A cable trench in the yard of an electrolyser plant turns a corner in front of the rectifier cabinet. This part closes the turn. We need 20 a year.

- The recess has its corners, in mm, at (0, 0), (1,265, 0), (1,265, −565), (1,985, −565), (1,985, 1,120) and (0, 1,120). It is 100 deep.
- Ledges 60 wide run along its sides, but not along the ends at x = 0 and y = −565. Between the ledges the trench is 1,000 wide, and 600 after the turn.
- The top must lie flush with the floor.
- People stand on it to work at the cabinet: allow 1.5 kN at any point.
- The yard is open to the weather.
- It must lift off by crane when cables are laid.

An L-shaped slab of poured concrete with a steel mesh in it suits 20 a year: it needs only a simple flat mould, and weather doesn't harm it.

It is 100 thick, which fills the recess to floor level. All round, 4 of play lets it drop in and still leaves 56 of bearing on each ledge.

Across the 1,000 span, a strip 1 m wide sees 0.29 kN m from its own weight and 0.38 kN m from a person. On a section modulus of 1,000 × 100²/6 mm³ that is 0.4 MPa, which plain concrete bears only until it cracks. A knock or a jerk of the crane can crack it, and it then breaks without warning under whoever stands on it.

So a mesh of Ø8 bars at 150 both ways is cast in. It lies on spacers at mid-depth, with the key holes between its bars, and stops 40 short of the slab's edges. Its 335 mm² per metre, 46 below the pressed face, carries 335 × 435 × 0.9 × 46 N mm = 6.0 kN m in a cracked slab, against the 0.67 needed, and works whichever face is pulled. The 42 of concrete over it keeps the weather out.

The slab weighs about 630 kg (2.6 m² × 0.1 m × 2,400 kg/m³, and 10 kg more for the mesh), so it can't be lifted by hand. Four through holes of Ø30 take lifting keys with a folding toggle, which opens under the slab; a T-head that is only turned would slip back out of a round hole. They stand 1,186 × 600 apart, and the centre of gravity falls inside them despite the L shape, so the slab hangs without tipping over.

CAD program (build123d, mm):

```python
"""Corner cover. The origin is the slab's own corner, on its underside: 4 inside the recess's corner (0, 0) in both x and y."""

from build123d import *

Z = Vector(0, 0, 1)
POWER_DUCT_X = 11005
POWER_DUCT_Y = 11235
POWER_DUCT_W, RECTIFIER_DUCT_W = 1000, 600
TRENCH_X, CORNER_TRENCH = (3960, 9080), (9380, 10110)  # the power duct is open from kerb to wall, and from the wall round the corner to the cabinet
TRENCH_LEDGE, TRENCH_COVER_T, TRENCH_PLAY, KEY_HOLE_D = 60, 100, 4, 30  # its covers lie flush with the floor
ON_BASE = (Align.CENTER, Align.CENTER, Align.MIN)


def at(origin, z=Z, x=None):
    """The place of a piece whose own z and x axes point along z and x."""
    return Plane(origin=origin, x_dir=x, z_dir=z).location


def corners(dx, dy):
    return [(sx * dx, sy * dy) for sx in (-1, 1) for sy in (-1, 1)]


def boss(start, way, length, d, mode=Mode.ADD):
    with Locations(at(start, way)):
        Cylinder(d / 2, length, align=ON_BASE, mode=mode)


def bore(start, way, length, d):
    boss(start, way, length, d, Mode.SUBTRACT)


def drill(holes, z, depth):
    """Upright holes (x, y, d) from z upward."""
    for x, y, d in holes:
        bore((x, y, z), Z, depth, d)


def plate(outline, thickness, holes=()):
    with BuildPart() as part:
        with BuildSketch():
            Polygon(*outline, align=None)
        extrude(amount=thickness, dir=Z)
        drill(holes, 0, thickness)
    return part.part


def trenches(ledge, play=0):
    """The outlines of the straight trench and of the corner, each with a ledge along its sides."""
    (near, far), (x0, x1) = [[middle + s * (width / 2 + ledge - play) for s in (-1, 1)] for middle, width in ((POWER_DUCT_Y, POWER_DUCT_W), (POWER_DUCT_X, RECTIFIER_DUCT_W))]
    start, stop, wall, cabinet = TRENCH_X[0] + play, TRENCH_X[1] - play, CORNER_TRENCH[0] + play, CORNER_TRENCH[1] + play
    return [(start, near), (stop, near), (stop, far), (start, far)], [(wall, near), (x0, near), (x0, cabinet), (x1, cabinet), (x1, far), (wall, far)]


outline = trenches(TRENCH_LEDGE, TRENCH_PLAY)[1]

(x0, y0), (x1, y1) = outline[0], outline[-2]
keys = [((x1 - x0) / 2 + dx, (y1 - y0) / 2 + dy, KEY_HOLE_D) for dx, dy in corners(0.3 * (x1 - x0), 0.3 * POWER_DUCT_W)]

# Cast in at mid-depth, not drawn: a steel mesh of 8 mm bars at 150 both ways, 40 short of the edges, with the key holes between its bars
result = plate([(x - x0, y - y0) for x, y in outline], TRENCH_COVER_T, keys)
```
